A 12 kg battery, 330 mm wide, 200 mm long and 150 mm high, has to stay put in a robot that drops off ledges. Measure from the battery's centre, x across and y along the robot.

Two floor rails, 25.4 mm wide, run along y at x = ±182, with M6 threads at y = ±65. Nothing supports the battery between them. Two straps go over the battery at y = ±65. They hold it down and sideways, and their 25 mm wide feet use the same threads. The battery rests on two foam strips that run along x and are 5.4 mm high under load.

What's missing is the piece under the battery, which must also hold it fore and aft. Allow 5 g, or 590 N, in any direction. It is lowered through a 396 mm wide hatch, and the battery needs about 1.5 mm of play to go in by hand. Dry inside, 12 a year.

The battery is narrower than the gap between the rails, so this piece has to be a bridge as well as a fence. A folded channel does both. It runs 388 mm across the robot, lands on both rails, and passes the hatch with 4 mm each side.

Its two flanges stand 203 mm apart inside, which gives the battery 1.5 mm of play at each face. They are 30 mm high and reach about 22 mm up the battery, above the foam.

The same flanges stiffen the span. With 590 N spread over the 339 mm between the rails, the 2.28 mm sheet sees about 21 MPa at the flanges' edges; 5052-H32 yields at 190.

Four 6.6 mm holes match the rails, so each screw holds strap and tray together. The blank is laser cut and folded twice, with no welds and no tooling.

The part in CadQuery (millimetres):

```python
"""Battery tray."""

import cadquery as cq

STRAP_T = 2.28
CLEAR = {3: 3.4, 4: 4.5, 5: 5.5, 6: 6.6, 8: 9, 10: 11}  # ISO 273 clearance holes
SIDES = (1, -1)  # left, right
RAIL_X = 182
BATTERY = (330, 200, 150)
BATTERY_PLAY = 1.5
STRAP_BEND = 2.5
STRAP_Y = (-65, 65)
TRAY_HALF = 194
CRADLE_HALF = BATTERY[1] / 2 + BATTERY_PLAY + STRAP_T
CRADLE_HEIGHT = 30


inside = (
    cq.Workplane("XY", origin=(0, 0, STRAP_T))
    .box(2 * TRAY_HALF, 2 * (CRADLE_HALF - STRAP_T), CRADLE_HEIGHT, centered=(True, True, False))
    .edges("|X and <Z")
    .fillet(STRAP_BEND)
)
holes = (
    cq.Workplane("XY")
    .pushPoints([(side * RAIL_X, y) for side in SIDES for y in STRAP_Y])
    .circle(CLEAR[6] / 2)
    .extrude(STRAP_T)
)
tray = (
    cq.Workplane("XY")
    .box(2 * TRAY_HALF, 2 * CRADLE_HALF, CRADLE_HEIGHT, centered=(True, True, False))
    .edges("|X and <Z")
    .fillet(STRAP_BEND + STRAP_T)
    .cut(inside)
    .cut(holes)
)

result = tray
```
